Two 6805 ball bearings carry the steering sleeve of a robotic mower, and their inner rings must stay 15 mm apart. The sleeve between them is 25.04 mm in diameter, and the inner rings' faces reach out to 28.8 mm. At assembly the sleeve is pressed through both rings from above. Until then the part stands loose between the rings, in a housing bore of about 34.5 mm. The push, up to 1 kN, must pass from the upper inner ring to the lower one and into an anvil, never through the balls. The part then turns with the sleeve in a dry, sealed space. We need 30,000 a year.

The press force decides this part: it has to go straight from ring to ring. A plain tube does that. Its length is 15 mm, with square ends, because they set the rings' distance.

The bore is 26 mm, which leaves almost 0.5 mm all round the sleeve, so the tube needs no fit. But nothing centres it before the sleeve comes: it can stand 3.5 mm aside, and the sleeve would land on its end. The anvil therefore needs a sprung pin of 24.8 mm, which reaches up through the lower ring and the tube into the upper ring, and gives way to the sleeve. Its tip tapers to 18 mm, so that it finds the bore of a tube that stands aside and pushes it to the middle.

The outside is 27.5 mm. An outside of 28 mm would be inside the 28.8 mm of the rings' faces only while the tube is central. When it rests against the sleeve it is 0.48 mm aside, and its edge would reach 0.08 mm past the faces, over the seals. At 27.5 mm it stays 0.17 mm inside the faces, clear of seals and outer rings.

The 0.75 mm wall has a section of 63 mm², and 1 kN loads it with 16 MPa. Aluminium 6061-T6 carries that easily. It comes as tube, so the lathe only has to finish it and cut it to length.

The part in build123d (millimetres):

```python
"""Kingpin spacer."""

from build123d import *

KINGPIN_BEARING = (25, 37, 7)  # 6805
KINGPIN_BEARINGS_Z = (150, 172)
KINGPIN_SPACER, KINGPIN_SPACER_LENGTH = (26, 27.5), KINGPIN_BEARINGS_Z[1] - KINGPIN_BEARINGS_Z[0] - KINGPIN_BEARING[2]  # tube: bore and outside


def spacer(bore, outside, length):
    with BuildPart() as sleeve:
        Cylinder(outside / 2, length, align=(Align.CENTER, Align.CENTER, Align.MIN))
        Hole(bore / 2)
    return sleeve.part


result = spacer(*KINGPIN_SPACER, KINGPIN_SPACER_LENGTH)
```
